A vehicle's steering swings back under a spring and is caught by a rubber buffer. Please design what holds that buffer to the chassis.

The buffer is 75 mm across and 50 high, with an M12 stud 37 long. Its axis lies level, across the vehicle. Taking the centre of its mounting face as the datum, the deck's underside is 99 above, and the front face of an 8 mm cross wall is 65 to the rear. Both are steel and can be welded to. Forward and below is open, but the steering gear passes there, so stay within 40 of the datum on those sides.

Each catch pushes 4.6 kN along the buffer's axis, many times a day. The rubber must be backed over its whole face. Quantity: 150 a year.

The load is square to the mounting face, so a flat plate works in bending. Two of its edges can be welded: one to the cross wall, one to the deck.

I use 12 mm S235, laser cut and coated with the chassis. Taking the wall's weld alone, the moment is 4,600 N × 65 mm = 299 N m. Over the 137.5 mm edge that gives 91 MPa, and the deck's weld lowers it further.

The free edges stand 38.5 from the centre, 1 mm outside the rubber. The lower front corner has a 30 mm radius, which still leaves the rubber fully backed.

The hole is tapped M12. The stud passes through the 12 mm plate with 25 mm left behind it, enough for a locknut against the repeated knocks.

The model, in OpenSCAD:

```openscad
// Buffer bracket, drawn lying flat: x to the rear, y up, z from the buffer's mounting face toward the locknut.

$fn = 96;
eps = 0.01;

DECK_TOP = 283;
DECK_T = 8;  // thickness
DECK_UNDER = DECK_TOP - DECK_T;
WALL_X = -320;
PIVOT_X = -690;
STOP_TAB_T = 12;
STRIKER_R = 305;
RETURN_BUFFER_D = 75;
RETURN_BUFFER_Z = 176;

wall = WALL_X - PIVOT_X - STRIKER_R;
deck = DECK_UNDER - RETURN_BUFFER_Z;
edge = RETURN_BUFFER_D / 2 + 1;
corner_r = 30;
hole_d = 12;

module outline() {
    hull() {
        polygon([[wall, deck], [-edge, deck], [wall, -edge]]);
        translate([corner_r - edge, corner_r - edge])
            circle(r = corner_r);
    }
}

module bracket() {
    difference() {
        linear_extrude(height = STOP_TAB_T)
            outline();
        translate([0, 0, -eps])
            cylinder(d = hole_d, h = STOP_TAB_T + 2 * eps);
    }
}

bracket();
```
